We need the upright wall between the drive bay and the battery bay of a driverless forklift. Measure x from the truck's middle and z from the floor.

- The body's sides are at x ±492. The wall stands on a shelf at z 400 and meets the deck's underside at z 1,568.
- A battery shelf (z 545 to 555) and a pump shelf (z 1,205 to 1,213) end against its front face. The first puts about 2.1 kN on it.
- A control panel, 800 mm wide and 27 kg, hangs on its rear face by six M8 screws at x ±380, z 850, 1,175 and 1,500.
- Cables pass at x ±445, z 1,270, in grommets for 70 mm holes.
- The drive unit's base plate, x ±270 and up to z 425, slides through below from the rear.

Dry indoor air. 60 a year.

The wall closes a bay, ties two shelves to the deck and carries a panel. One flat plate does all of that, so I cut it by laser from S355 and weld it in along its edges. It is 984 × 1,168 mm and fills the space between sides, lower shelf and deck.

The thickness is 8 mm. The shelf load hardly stresses it, but the panel's M8 screws then get a full diameter of thread in the plate itself, with no nuts to hold from the battery bay.

The foot has a notch 560 mm wide and 35 mm high, with 8 mm corner radii. It leaves 10 mm beside and above the sliding base plate, so the drive comes out without touching the wall.

The two Ø70 cable holes start at x 410, which keeps them 10 mm clear of the panel's edge.

CAD program (OpenSCAD, mm):

```openscad
// Partition, drawn flat: y is the height above the floor, and z runs from the front face (z = 0) to the rear face.

$fn = 96;

function grid(xs, ys) = [for (x = xs, y = ys) [x, y]];
function both(v) = [-v, v];

HALF = 500;
SIDE_T = 8;
INSIDE = HALF - SIDE_T;
DECK = 1574;
PARTITION_T = 8;
SHELF_Z = 375;
SHELF_T = 25;
SHELF_TOP = SHELF_Z + SHELF_T;
DECK_T = 6;
UNDER_DECK = DECK - DECK_T;
// cable ways through the partition
DUCT_X = 445;
DUCT_D = 70;
DUCT_Z = 1270;
DRIVE_PLATE_HALF = 270;
DRIVE_PLATE_T = 25;
DRIVE_PLATE_TOP = SHELF_TOP + DRIVE_PLATE_T;
PANEL_FIXING = grid(both(380), [850, 1175, 1500]);

// A rectangle between two x and two y.
module span(xs, ys, radius = 0) {
    offset(r = radius)
        offset(delta = -radius)
            translate([xs[0], ys[0]])
                square([xs[1] - xs[0], ys[1] - ys[0]]);
}

module holes(points, d) {
    for (p = points)
        translate(p)
            circle(d = d);
}

module partition() {
    linear_extrude(height = PARTITION_T)
        difference() {
            span(both(INSIDE), [SHELF_TOP, UNDER_DECK]);
            span(both(DRIVE_PLATE_HALF + 10), [0, DRIVE_PLATE_TOP + 10], 8);
            holes(PANEL_FIXING, 8);
            holes(grid(both(DUCT_X), [DUCT_Z]), DUCT_D);
        }
}

partition();
```
